We need the sheet for one tooth of a twelve-tooth servo motor stator, 76 mm long. Measured from the motor axis, the teeth together form a ring that is shrunk into an 87.00 mm aluminium seat and must stay tight up to 125 °C of the housing, with the core 10 K hotter, around a bore of 53 mm. Past that, a shoulder behind the seat and potting resin help to hold it. Each tooth is wound by itself with 18 turns of 1.25 mm wire before the ring is closed, and a plastic insulator on each end finds its place by a 1.5 mm peg at 40.2 mm radius. Two 3 mm dowels reach in from the seat to 42.2 mm radius and must be able to take the 19.8 N m peak torque. The flux alternates at 333 Hz with about 0.9 T at the bore. The yearly need is 15.6 million sheets.

At 333 Hz the sheet thickness decides the iron loss, because eddy loss grows with its square. I take 0.35 mm M270-35A, stamped one tooth a stroke, with a bonding varnish that also insulates the sheets.

The stem is 7.2 mm wide. It gathers the flux of a 13.9 mm tooth pitch, so 0.9 T at the bore becomes about 1.7 T, near the useful limit of the steel. The pole shoe leaves a 2 mm slot mouth to its neighbour, and the yoke is 3.7 mm deep at its ends.

One end of the yoke has a dovetail 0.9 mm high and the other its groove with 0.02 mm of play, so that wound teeth slide together endwise and lock. The outer radius makes the closed ring 87.095 mm, which is 0.095 mm tight. A 1.6 mm hole takes the insulator's peg. The notch in the back is 3.1 mm wide and clears the dowel's tip by 0.15 mm; every tooth has it, so one die serves all twelve.

The part in CadQuery (millimetres):

```python
"""Stator lamination."""

import math
import cadquery as cq

STATOR_SEAT = 87
TEETH = 12
SHEET = 0.35
SHRINK = 0.095  # tight up to 125 C of the housing, with the core 10 K hotter; past that, dovetails, dowels, shoulder and resin hold the stator
STATOR_R, STATOR_BORE_R = (STATOR_SEAT + SHRINK) / 2, 26.5
TOOTH_HALF, SHOE_AT, SHOE_TIP, SLOT_MOUTH, YOKE_AT = 3.6, 28.2, 1, 2, 38.5
DOVETAIL_R, DOVETAIL, DOVETAIL_PLAY = 41.7, (1.2, 1.7, 0.9), 0.02  # neck, head and height; it locks each tooth to the next
STACK_PIN, STACK_PIN_AT = 1.6, 40.2  # the hole that the sheets are stacked by, and that takes the insulator's peg
DOWEL = (3, 5)
DOWEL_TIP = 42.2
DOWEL_PLAY = 0.1


def polar(r, angle):
    return r * math.cos(math.radians(angle)), r * math.sin(math.radians(angle))


def mirrored(half):
    """The corners of an outline that is symmetric about y, from those of its right half."""
    return half + [(-x, y) for x, y in reversed(half) if x]


def spun(point, angle):
    c, s = polar(1, angle)
    return point[0] * c - point[1] * s, point[0] * s + point[1] * c


def shoe_tip():
    """The corners of the pole shoe's tip, at the bore and in the slot."""
    angle = 180 / TEETH - math.degrees(SLOT_MOUTH / 2 / STATOR_BORE_R)
    return polar(STATOR_BORE_R, angle), polar(STATOR_BORE_R + SHOE_TIP, angle)


def tooth():
    """Yoke with a notch in its back, a dovetail on one end and its groove in the other; stem and pole shoe."""
    half, notch, floor = 180 / TEETH, (DOWEL[0] + DOWEL_PLAY) / 2, DOWEL_TIP - 0.15
    start = math.degrees(math.asin(notch / STATOR_R))
    middle = (start + half) / 2
    bore_tip, slot_tip = shoe_tip()

    def side(way):
        """The corners from the back of the yoke to the bore."""
        play = DOVETAIL_PLAY if way < 0 else 0
        neck, head, high = DOVETAIL[0] / 2 + play, DOVETAIL[1] / 2 + play, DOVETAIL[2] + play
        joint = [(STATOR_R, 0), *[(DOVETAIL_R + across, up) for across, up in mirrored([(neck, 0), (head, high - 0.2), (head - 0.2, high)])]]
        return [*[spun(p, way * half) for p in joint], polar(YOKE_AT / math.cos(math.radians(half)), way * half),
                (YOKE_AT, way * TOOTH_HALF), (SHOE_AT, way * TOOTH_HALF), (slot_tip[0], way * slot_tip[1]), (bore_tip[0], way * bore_tip[1])]

    tail, groove = side(1), side(-1)[::-1]
    return (
        cq.Workplane("XY")
        .moveTo(floor, notch)
        .lineTo(*polar(STATOR_R, start))
        .threePointArc(polar(STATOR_R, middle), tail[0])
        .polyline(tail[1:], includeCurrent=True)
        .threePointArc((STATOR_BORE_R, 0), groove[0])
        .polyline(groove[1:], includeCurrent=True)
        .threePointArc(polar(STATOR_R, -middle), polar(STATOR_R, -start))
        .lineTo(floor, -notch)
        .close()
        .moveTo(STACK_PIN_AT, 0)
        .circle(STACK_PIN / 2)
        .extrude(SHEET)
    )


result = tooth()
```
